Background: a two-bladed drone rotor whose blades can swing on upright pivots. This part sits on the motor and carries both blades; a flat cap plate closes it from above.

Requirements, from the motor's top face and axis:
- The motor offers a 30 mm face, a centring stub of 8 mm that stands 4 mm high, and four M3 threads on a 20 mm circle. The same screws hold the cap.
- The pivots are M5 screws, 32 mm to each side of the axis. Each clamps a steel bush, 8 mm long, between this part and the cap.
- The blade roots are rounded to 14 mm about the pivots.
- At 3,600 rpm each blade pulls outward with 1,100 N; the rotor takes 1.7 N m.
- Balance matters, since the rotor shakes a camera.
- Sea air. 800 a year.

Imbalance comes from pivots that aren't equally far from the axis, so pilot bore, pivots and bolt circle are milled in one set-up from 6061-T6 flat bar. Anodising guards against salt.

The part is a 4 mm arm, 22 mm wide, with a round boss of 30 mm in the middle. The boss is 12 mm high, so cap and arm stand exactly one 8 mm bush apart. Its 15 mm radius leaves 3 mm to the blade roots as they swing.

The pull is worst beside the pivot hole. The clamped bush shares it between arm and cap; the arm's part, about 640 N over (22 - 5.1) × 4 mm, gives 9.5 MPa, which leaves room for fatigue. The 5.1 mm holes fit M5 closely, and the bush spreads the blade's pull.

Fillets of 6 mm join arm and boss. The 8 mm bore centres the part on the motor's stub.

CAD program (CadQuery, mm):

```python
"""Hub."""

import math
import cadquery as cq

CLEAR = {2: 2.2, 2.5: 2.7, 3: 3.4, 4: 4.5}  # clearance holes
MOTOR_SHAFT = 8
PROP_PCD = 20
PROP_SEAT_D = 30
HUB_WIDE = 22
HUB_ARM = 4
PIVOT = 32
PIVOT_HOLE = 5.1
ROOT = 5.7
WASHER = 0.5
DISC_FITTED = 0.8
BLADE_SHIM_Z = HUB_ARM + ROOT + 2 * WASHER
HUB_HIGH = BLADE_SHIM_Z + WASHER + DISC_FITTED


def ring(pcd, count, start=0):
    """Places on a pitch circle."""
    return [(pcd / 2 * math.cos(a), pcd / 2 * math.sin(a)) for a in (math.radians(start + 360 * k / count) for k in range(count))]


PROP_SCREWS = ring(PROP_PCD, 4, 45)
PIVOTS = [(-PIVOT, 0), (PIVOT, 0)]

arms = (
    cq.Workplane("XY")
    .slot2D(2 * PIVOT + HUB_WIDE, HUB_WIDE)
    .extrude(HUB_ARM)
    .union(cq.Workplane("XY").circle(PROP_SEAT_D / 2).extrude(HUB_ARM))
    .edges("|Z")
    .edges(cq.selectors.BoxSelector((-PROP_SEAT_D / 2 + 1, -PROP_SEAT_D, 0), (PROP_SEAT_D / 2 - 1, PROP_SEAT_D, HUB_ARM)))
    .fillet(6)
)

hub = (
    arms.union(cq.Workplane("XY").circle(PROP_SEAT_D / 2).extrude(HUB_HIGH))
    .faces(">Z")
    .workplane(origin=(0, 0, HUB_HIGH))
    .tag("top")
    .hole(MOTOR_SHAFT)
    .workplaneFromTagged("top")
    .pushPoints(PROP_SCREWS)
    .hole(CLEAR[3])
    .workplaneFromTagged("top")
    .pushPoints(PIVOTS)
    .hole(PIVOT_HOLE)
)

result = hub
```
